This part joins the foot of a portable launching rail to its winch and to the ground; 60 are needed a year. The datum is a point on the ground on the rail's centre line. The two rails' undersides begin 21.6 mm ahead of it and 9.4 mm up and rise at 12.5°. They take M8 bolts 106 mm either side of centre, 85 and 145 mm up the rail. The winch base has four M8 threads from below, 124 mm across by 76 mm, centred 15 mm right of the datum and 60 mm behind it. Its rope pulls 3.2 kN forward, passing 32 mm above the datum. Two 14 mm stakes, square to the rails, 50 mm either side and 200 mm up, take 1.6 kN of recoil. A trolley that hangs below the rails comes down to 277 mm. Expect wet soil.

The rope pulls above the plate and tries to fold it at the bend. The lever to mid-thickness is 29 mm, so 3,200 N gives 93 N m. On a section 190 mm wide and 6 mm thick that is 81 MPa. At 4 mm it would be 183 MPa, almost the yield of 5052-H32. I take 6 mm of that alloy because it bends without cracking and stands wet soil.

The plate is laser-cut and bent once, by 12.5°, with a 10 mm inside radius, so the rear lies flat on the ground and the tongue lies flat under the rails. The tongue ends at 225 mm, well short of the trolley. The winch holes are countersunk from below, which keeps the screw heads out of the soil. The stake holes are 15 mm, 1 mm over the stakes. A 130 x 80 mm window in the tongue saves about 160 g.

The part in build123d (millimetres):

```python
"""Foot plate."""

from math import atan2, radians, tan
from build123d import *

LEFT, RIGHT = -1, 1
SIDES = (LEFT, RIGHT)
CLEAR = {2.2: 2.5, 2.5: 2.9, 3: 3.4, 4: 4.5, 5: 5.5, 6: 6.6, 8: 9, 12: 13}  # clearance holes
TILT, FOOT_Z = 12.5, 107
RAIL_HALF = 120
RAIL_H = 100
FOOT_T, FOOT_REAR_Y, FOOT_REAR_X, FOOT_SHOULDER, FOOT_TONGUE, FOOT_BEND_R = 6, -122, (-70, 150), 30, 225, 10
FOOT_BOLT_X, FOOT_BOLT_S, FOOT_WINDOW, FOOT_WINDOW_S = 106, (85, 145), (130, 80), 130
STAKE_D = 14
STAKE_AT = (50, 200)
WINCH_Y = -60
WINCH_BOLTS = (124, 76)
WINCH_BOLT_X = 15
WINCH_SINK = 18


def run(corners, inset=0.0, longer=0.0):
    """The stretches (start, point on the arc or None, end) of a line through rounded corners, moved to its left by inset."""
    points = [Vector(c[0], c[1]) for c in corners]
    ways = [(b - a).normalized() for a, b in zip(points, points[1:])]
    lefts = [Vector(-way.Y, way.X) for way in ways]
    here, stretches = points[0] - ways[0] * longer + lefts[0] * inset, []
    for k in range(1, len(points) - 1):
        turn, radius = atan2(ways[k - 1].cross(ways[k]).Z, ways[k - 1].dot(ways[k])), corners[k][2]
        reach, hand = radius * abs(tan(turn / 2)), 1 if turn > 0 else -1
        start = points[k] - ways[k - 1] * reach + lefts[k - 1] * inset
        end = points[k] + ways[k] * reach + lefts[k] * inset
        centre = start + lefts[k - 1] * (hand * radius - inset)
        middle = centre + (points[k] - centre).normalized() * (radius - hand * inset)
        stretches += [(here, None, start), (start, middle, end)]
        here = end
    return stretches + [(here, None, points[-1] + ways[-1] * longer + lefts[-1] * inset)]


def edges_of(stretches):
    return [Edge.make_three_point_arc(a, middle, b) if middle else Edge.make_line(a, b) for a, middle, b in stretches]


def enclosed(*runs):
    """The face inside runs that follow each other, their ends joined by straights."""
    links = [(one[-1][2], None, other[0][0]) for one, other in zip(runs, runs[1:] + runs[:1])]
    face = Face(Wire(edges_of([s for one, link in zip(runs, links) for s in (*one, link)])))
    return face if face.normal_at().Z > 0 else -face


def backward(stretches):
    return [(b, middle, a) for a, middle, b in reversed(stretches)]


def band(corners, thickness):
    """The section of a sheet whose outer face follows the corners."""
    return enclosed(run(corners), backward(run(corners, thickness)))


def grid(sizes):
    return [Pos(sx * sizes[0] / 2, sy * sizes[1] / 2) for sx in SIDES for sy in SIDES]


FLIP = Rot(180, 0, 0)
RAIL = Location((0, 0, FOOT_Z), (TILT, 0, 0))


def under_rail(s):
    """The ground's (y, z) of the rail's underside at s."""
    point = (RAIL * Pos(0, s, -RAIL_H)).position
    return point.Y, point.Z


FOOT_KNEE = under_rail(0)[0] - (under_rail(0)[1] - FOOT_T) / tan(radians(TILT))
FOOT_RUN = (under_rail(FOOT_TONGUE), (FOOT_KNEE, FOOT_T, FOOT_BEND_R), (FOOT_REAR_Y, FOOT_T))
WINCH_HOLES = [Pos(WINCH_BOLT_X, WINCH_Y) * p for p in grid(WINCH_BOLTS)]
FOOT_BOLTS = [RAIL * Pos(side * FOOT_BOLT_X, s, -RAIL_H) for side in SIDES for s in FOOT_BOLT_S]
STAKES = [RAIL * Pos(side * STAKE_AT[0], STAKE_AT[1], -RAIL_H) for side in SIDES]

with BuildPart() as part:
    with BuildSketch(Plane.YZ):
        add(band(FOOT_RUN, FOOT_T))
    extrude(amount=200, both=True)
    with BuildSketch() as plan:
        Polygon((FOOT_REAR_X[0], FOOT_REAR_Y), (FOOT_REAR_X[1], FOOT_REAR_Y), (FOOT_REAR_X[1], -50), (RAIL_HALF, -28), (RAIL_HALF, 300),
                (-200, 300), (-200, 0), (FOOT_REAR_X[0], 0), align=None)
        fillet(plan.vertices(), 6)
    extrude(amount=100, mode=Mode.INTERSECT)
    with BuildSketch(Plane(RAIL)) as tongue:
        Polygon((FOOT_REAR_X[0], -200), (200, -200), (200, 300), (-RAIL_HALF, 300), (-RAIL_HALF, FOOT_SHOULDER), (FOOT_REAR_X[0], FOOT_SHOULDER), align=None)
        fillet(tongue.vertices(), 6)
    extrude(amount=-200, mode=Mode.INTERSECT)
    with BuildSketch(Plane(RAIL)), Locations((0, FOOT_WINDOW_S)):
        RectangleRounded(*FOOT_WINDOW, 20)
    extrude(amount=-200, mode=Mode.SUBTRACT)
    with Locations(*FOOT_BOLTS):
        Hole(CLEAR[8] / 2)
    with Locations(*STAKES):
        Hole(STAKE_D / 2 + 0.5)
    with Locations(*(hole * FLIP for hole in WINCH_HOLES)):
        CounterSinkHole(CLEAR[8] / 2, WINCH_SINK / 2, counter_sink_angle=90)

result = part.part
```
